- Fills the gap between two telescoping rectangular steel tubes of a bench leg, so that they slide without rattling.
- The same piece serves on the outside of the inner tube's lower end and on the inside of the outer tube's mouth.
- Datum: the end of the tube that carries it. The wall is 1.5 mm plus paint, with a 5 mm hole centred 16 mm from the end. The narrowest flat is 35.3 mm wide.
- Gap to the other tube: 3.26 mm bare. Paint and tube scatter change it by up to 0.18 mm either way; the play left should be under 0.1 mm.
- Up to 10 mm is free beyond the tube's end.
- Load: 830 N square to the face, while sliding 229 mm. Greased, dusty.
- Goes on by hand, without tools, and mustn't work loose in either direction of travel.
- 80,000 a year.

At 80,000 a year this is an injection moulding, and acetal slides well on painted steel. One pad can't suit every painted leg, so it comes in five thicknesses 0.1 mm apart; the middle one is 3.15 mm.

The pad is 30 x 32 mm. It runs on two 6 mm rails with a relief between them, which keeps the middle down to a 1.5 mm web. After the 0.8 mm edge ramps the rails offer about 316 mm², so 830 N makes 2.6 MPa.

A lip over the tube's end takes the push one way. A 4.4 mm peg in the hole takes the pull the other way. The peg sits on a 19 mm tongue, freed by a slit, and has a sloped top, so it bends aside and snaps in. Two hooks grip behind the wall with a 1.7 mm gap. They stand beside the pad, 35 mm across, so the mould can reach both their faces with a straight pull.

The part in CadQuery (millimetres):

```python
"""Glide. Its back lies on a tube at z = 0, its lip and two hooks clasp the wall's end at y = 0, its peg snaps into a hole."""

import cadquery as cq

LEG_WALL = 1.5
GLIDE_W, GLIDE_H, GLIDE_T, GLIDE_WEB, GLIDE_RAIL, GLIDE_RAMP = 30, 32, 3.15, 1.5, 6, 0.8
LIP_T, HOOK_W, HOOK_L, HOOK_T, HOOK_GAP = 1.5, 2.5, 3, 1.2, LEG_WALL + 0.2
TONGUE_W, TONGUE_L, TONGUE_GAP = 9, 19, 1.5
PEG_D = 4.4
PEG_H = 1.5
PEG_Z = 16
ON_BASE = (True, True, False)

tongue_tip = PEG_Z + PEG_D / 2 + 1
tongue_root = tongue_tip - TONGUE_L
slit_x = TONGUE_W / 2 + TONGUE_GAP

body = (
    cq.Workplane("XY")
    .center(0, GLIDE_H / 2 - LIP_T)
    .rect(GLIDE_W, GLIDE_H)
    .extrude(-GLIDE_T)
    .faces("<Z")
    .edges()
    .chamfer(GLIDE_RAMP)
)

# relief between the two running rails
relief = (
    cq.Workplane("XY", origin=(0, 0, -GLIDE_WEB))
    .rect(GLIDE_W - 2 * GLIDE_RAIL, 2 * GLIDE_H)
    .extrude(-GLIDE_T)
)

# the slit that frees the tongue
slit = (
    cq.Workplane("XY")
    .polyline([
        (-slit_x, tongue_root),
        (-TONGUE_W / 2, tongue_root),
        (-TONGUE_W / 2, tongue_tip),
        (TONGUE_W / 2, tongue_tip),
        (TONGUE_W / 2, tongue_root),
        (slit_x, tongue_root),
        (slit_x, tongue_tip + TONGUE_GAP),
        (-slit_x, tongue_tip + TONGUE_GAP),
    ])
    .close()
    .extrude(-GLIDE_T)
)

lip = cq.Workplane("XY", origin=(0, -LIP_T / 2, 0)).box(
    GLIDE_W + 2 * HOOK_W, LIP_T, HOOK_GAP + HOOK_T, centered=ON_BASE
)
hooks = (
    cq.Workplane("XY", origin=(0, HOOK_L / 2, HOOK_GAP))
    .pushPoints([(-(GLIDE_W + HOOK_W) / 2, 0), ((GLIDE_W + HOOK_W) / 2, 0)])
    .box(HOOK_W, HOOK_L, HOOK_T, centered=ON_BASE)
)

lead_in = (
    cq.Workplane("YZ")
    .polyline([
        (PEG_Z, PEG_H),
        (PEG_Z + PEG_D, PEG_H - 0.6 * PEG_D),
        (PEG_Z + PEG_D, PEG_H),
    ])
    .close()
    .extrude(PEG_D, both=True)
)
peg = cq.Workplane("XY", origin=(0, PEG_Z, 0)).circle(PEG_D / 2).extrude(PEG_H).cut(lead_in)

result = body.cut(relief).cut(slit).union(lip).union(hooks).union(peg)
```
